Design the wheel of a servo's third compound gear. A pinion of module 0.4, with 12 teeth, 20° pressure angle and shift +0.3, drives it at 9.6 mm centres, and it must reduce the speed 3:1. Take the wheel's underside as z = 0; the driving teeth then run from z = -0.4 to 2.15.

The wheel passes its torque to its own steel pinion, whose soft knurled spigot measures 4.59 mm over the crests and comes in from below. The spigot's end, at z = 2.25, is the thrust face and must stay proud. Another gear turns 0.25 mm below, and its 6.7 mm hub stands 11.0 mm from this axis. The worst torque is 0.48 N m, for seconds, in either direction. Backlash matters, since this is the second-last stage. Everything runs in grease. 5,000 are needed each year.

The ratio asks for 36 teeth, and a shift of -0.3 against the pinion's +0.3 keeps the centres at 9.6 mm. The tips are then 14.96 mm across and pass the neighbouring hub with 0.17 mm to spare.

At 7.2 mm pitch radius, 0.48 N m is 66 N. I make the face 2 mm, which the driving pinion covers fully and which leaves the spigot 0.25 mm proud. With a form factor of about 3.3, the roots see 66 / (2 x 0.4) x 3.3, about 275 MPa. For that and the flank pressure I choose case-hardened 16MnCr5, turned from bar and hobbed. The teeth are thinned by only 0.01 mm for backlash.

The bore is ground to 4.5 mm after hardening. It is 0.09 mm smaller than the spigot's crests, so the soft knurl gives way in the hard seat. A 0.15 mm chamfer on the lower side leads the spigot in.

The part in FreeCAD (millimetres):

```python
"""Third wheel, drawn upside down: its underside, where the spigot enters, is at z = 2."""

import FreeCAD as App
import Part
from FreeCAD import Vector
from math import acos, cos, pi, radians, sin, tan

LEAD_IN = 0.15  # chamfer at the bore's mouth


class Teeth:
    """Involute teeth."""

    def __init__(self, module, count, shift, pressure_angle=20, backlash=0.02):
        self.module = module
        self.count = count
        self.shift = shift
        self.pressure_angle = pressure_angle
        self.backlash = backlash

    @property
    def pitch_d(self):
        return self.module * self.count

    @property
    def tip_d(self):
        return self.module * (self.count + 2 + 2 * self.shift)

    @property
    def root_d(self):
        return self.module * (self.count - 2.5 + 2 * self.shift)


THIRD_WHEEL = Teeth(0.4, 36, -0.3, backlash=0.01)
THIRD_WHEEL_FACE = 2
THIRD_SEAT_D = 4.5


def polar(radius, angle):
    """The point at a radius and an angle in radians."""
    return Vector(radius * cos(angle), radius * sin(angle), 0)


def tooth_outline(teeth):
    """A toothed face with one tooth on +X."""
    alpha = radians(teeth.pressure_angle)
    tip, root, base = teeth.tip_d / 2, teeth.root_d / 2, teeth.pitch_d / 2 * cos(alpha)
    thickness = teeth.module * (pi / 2 + 2 * teeth.shift * tan(alpha)) - teeth.backlash

    def half_angle(radius):
        roll = acos(min(base / radius, 1))
        return thickness / teeth.pitch_d + tan(alpha) - alpha - tan(roll) + roll

    foot, pitch = max(root, base), 2 * pi / teeth.count
    flank = (foot, (foot + tip) / 2, tip)
    edges = []
    for k in range(teeth.count):
        middle = k * pitch
        rising = [polar(r, middle - half_angle(r)) for r in flank]
        falling = [polar(r, middle + half_angle(r)) for r in reversed(flank)]
        if foot > root:
            edges.append(Part.makeLine(polar(root, middle - half_angle(root)), rising[0]))
        edges.append(Part.Arc(*rising).toShape())
        edges.append(Part.Arc(rising[-1], polar(tip, middle), falling[0]).toShape())
        edges.append(Part.Arc(*falling).toShape())
        if foot > root:
            edges.append(Part.makeLine(falling[-1], polar(root, middle + half_angle(root))))
        edges.append(Part.Arc(*[polar(root, middle + a) for a in (half_angle(root), pitch / 2, pitch - half_angle(root))]).toShape())
    return Part.Face(Part.Wire(edges))


def lead_in(bore, z=0, way=1):
    """The chamfer at the mouth of a bore that opens at z and runs that way along Z."""
    return Part.makeCone(bore / 2 + LEAD_IN, bore / 2, LEAD_IN, Vector(0, 0, z), Vector(0, 0, way))


teeth = THIRD_WHEEL
face = THIRD_WHEEL_FACE
seat_d = THIRD_SEAT_D

wheel = tooth_outline(teeth).extrude(Vector(0, 0, face))
wheel = wheel.cut(Part.makeCylinder(seat_d / 2, face))
wheel = wheel.cut(lead_in(seat_d, face, -1))

result = wheel
Part.show(result)
```
